Inside each forearm of a reception robot one metal part joins elbow, cover and hand; 1,200 a year. From the elbow axis, with y outward and z up, the elbow's hub ends in a face at y = 68, with a 4 mm pilot and four M3 threads at ±5 by ±5 mm. The fixed bearing carrier round it, 49 mm across, ends at y = 67.2 and has a curved groove, 5 mm wide at 20.5 mm radius, meant for a 4 mm stop pin that limits the bend. The cover's two halves clamp the part between bosses at y = 63 and 68, with M3 screws at x = ±10, z = −62 and −125. The hand seats against an underside at z = −158, with M3 screws at y = 35 and 47. The hand carries 0.2 kg, and a visitor may tug it sideways with 50 N at z = −195.

The sideways tug bends this part across its thin direction, so it settles the material. I use 5 mm S355 steel, 32 mm wide, laser-cut, folded and zinc plated. The weakest section runs through the hub's lower screws: 50 N × 190 mm / (25.2 × 5² / 6) = 90 MPa, a quarter of the yield strength.

The elbow wants the sheet at y = 68 to 73 and the cover wants it at 63 to 68. A 5 mm joggle between z = −52 and −27 makes that step, below the bearing carrier. The upper end therefore turns 0.8 mm clear of the carrier.

At the bottom the sheet folds inward into a foot whose underside is the hand's seat. The square bend has a 7.5 mm inside radius.

A 4.2 mm hole centres the link on the hub's pilot. The hole for the stop pin is reamed 0.02 mm tight, so a pressed-in dowel stays put when someone forces the forearm against its stop.

The part in FreeCAD (millimetres):

```python
"""Fore link."""

import math
import FreeCAD as App
import Part
from FreeCAD import Vector

SIDES = (-1, 1)
CLEAR = {3: 3.4, 4: 4.5, 5: 5.5, 6: 6.6, 8: 9}  # clearance holes by thread
FOREARM_SCREWS = [(s * 10, z) for s in SIDES for z in (-62, -125)]
HAND_SCREWS, HAND_SEAT = (35, 47), -158
LINK_T = 5
LINK_BEND = 7.5  # inside radius of every bend, the joggle's too
DOWEL, DOWEL_FIT = (4, 10), 0.02  # the stop pin's diameter and length, and how much smaller its hole is
HORN_SCREWS = [(s * 5, t * 5) for s in SIDES for t in SIDES]
ELBOW_STOP_R = 20.5
HUB_FACE = 22
HUB_PILOT = (4, 2)
SERVO_Y = 46
FORE_LINK_WIDE = 32
FORE_LINK_Y, FORE_JOGGLE_ZS, HUB_Y = 63, (-52, -27), SERVO_Y + HUB_FACE


def holes(spots, d):
    """Cylinders along y through the whole link, at (x, z) spots."""
    return [Part.makeCylinder(d / 2, HUB_Y + LINK_T + 1, Vector(x, 0, z), Vector(0, 1, 0)) for x, z in spots]


def rounded(points, radii):
    """A closed wire through points, each corner rounded to its radius (0 keeps it sharp)."""
    corners = []
    for i, (p, r) in enumerate(zip(points, radii)):
        if r == 0:
            corners.append((p, None, p))
            continue
        u = (points[i - 1] - p).normalize()
        v = (points[(i + 1) % len(points)] - p).normalize()
        angle = u.getAngle(v) / 2
        reach = r / math.tan(angle)
        middle = p + (u + v).normalize() * (r / math.sin(angle) - r)
        corners.append((p + u * reach, middle, p + v * reach))
    edges = []
    for (start, middle, end), after in zip(corners, corners[1:] + corners[:1]):
        if middle is not None:
            edges.append(Part.Arc(start, middle, end).toShape())
        edges.append(Part.LineSegment(end, after[0]).toShape())
    return Part.Wire(edges)


def folded(points, t, span, r):
    """A folded sheet whose one face runs through (y, z) points, with the metal on their left, between two distances along x."""
    face = [Vector(span[0], y, z) for y, z in points]
    ways = [(b - a).normalize() for a, b in zip(face, face[1:])]
    lefts = [Vector(0, -way.z, way.y) for way in ways]
    back = [p + (a + b) * (t / (1 + a.dot(b))) for p, a, b in zip(face, [lefts[0]] + lefts, lefts + [lefts[-1]])]
    left_turns = [a.cross(b).x > 0 for a, b in zip(ways, ways[1:])]
    face_radii = [0] + [r + t if left else r for left in left_turns] + [0]
    back_radii = [0] + [r if left else r + t for left in left_turns] + [0]
    section = rounded(face + back[::-1], face_radii + back_radii[::-1])
    return Part.Face(section).extrude(Vector(span[1] - span[0], 0, 0))


def make_fore_link():
    half, face, head, (low, high) = FORE_LINK_WIDE / 2, FORE_LINK_Y + LINK_T, HUB_Y + LINK_T, FORE_JOGGLE_ZS
    link = folded([(HAND_SCREWS[0] - 7, HAND_SEAT), (face, HAND_SEAT), (face, low), (head, high), (head, half)], LINK_T, (-half, half), LINK_BEND)
    top_corners = [e for e in link.Edges if abs(e.CenterOfMass.z - half) < 0.01 and abs(e.Length - LINK_T) < 0.01]
    link = link.makeFillet(half - 1, top_corners)
    cuts = holes([(0, 0)], HUB_PILOT[0] + 0.2)
    cuts += holes(HORN_SCREWS + FOREARM_SCREWS, CLEAR[3])
    cuts += holes([(0, -ELBOW_STOP_R)], DOWEL[0] - DOWEL_FIT)
    cuts += [Part.makeCylinder(CLEAR[3] / 2, LINK_T + 2, Vector(0, y, HAND_SEAT - 1)) for y in HAND_SCREWS]
    return link.cut(cuts)


result = make_fore_link()
Part.show(result)
```
